When the helium hoses are off, the pump's two couplings need covers against dirt, in shipping and during service. Each coupling is stainless and ends in a 1-20 male thread (25.4 mm), with 13 mm of thread behind its end face. It has its own self-sealing valve, so the cover holds no pressure.

The coupling's end face stands 106.5 mm from the pump's axis. Pumps stand side by side, and with hoses off nothing may reach beyond 139.7 mm.

A fitter takes the cover off by hand, perhaps with gloves on, and puts it back many times. It should come to a definite stop on the coupling's end face. It lives in a clean room-temperature workshop, though the pump is sometimes warmed to 70 °C. Two go on each pump, so we need 800 a year.

A screw cap does this with one small turned part. I chose 6061-T6 because it cuts fast and is less likely than a stainless cap to seize on the coupling's stainless thread.

The cap is 28.5 mm across and 15 mm long, with a 12 mm deep threaded bore that stays within the coupling's 13 mm of thread. The last 3 mm of the bore are relieved to 25.8 mm. The threading tool can run out there, and the cap screws home until its floor meets the coupling's end. That leaves 9 mm of thread, about seven turns.

The floor is 3 mm thick, so the cap reaches 106.5 + 3 = 109.5 mm from the pump's axis, well inside 139.7 mm.

With no pressure to hold, a wall of 1.3 mm between knurl and thread is enough. The outside is knurled over its full length for grip, and the outer edges are chamfered 0.5 mm.

The model, in CadQuery:

```python
"""Dust cap. Its open end is at z = 0, 94.5 mm from the pump's axis when screwed home; z points away from the pump."""

import cadquery as cq

EDGE = 0.5
HOSE_THREAD = (25.4, 1.27)
DUST_D = 28.5
DUST_H = 15
DUST_DEPTH = 12
DUST_RELIEF = (25.8, 3)
KNURL_TEETH, KNURL_DEPTH = 90, 0.25


def rod(d, z0, z1):
    return cq.Workplane("XY", origin=(0, 0, z0)).circle(d / 2).extrude(z1 - z0)


# the diamond knurl is drawn straight
knurl = (
    cq.Workplane("XY")
    .polarArray(DUST_D / 2, 180 / KNURL_TEETH, 360, KNURL_TEETH)
    .polygon(4, 2 * KNURL_DEPTH)
    .extrude(DUST_H)
)

result = (
    rod(DUST_D, 0, DUST_H)
    .edges("%CIRCLE")
    .chamfer(EDGE)
    .cut(rod(HOSE_THREAD[0], 0, DUST_DEPTH))
    .cut(rod(DUST_RELIEF[0], DUST_DEPTH - DUST_RELIEF[1], DUST_DEPTH))
    .cut(knurl)
)
```
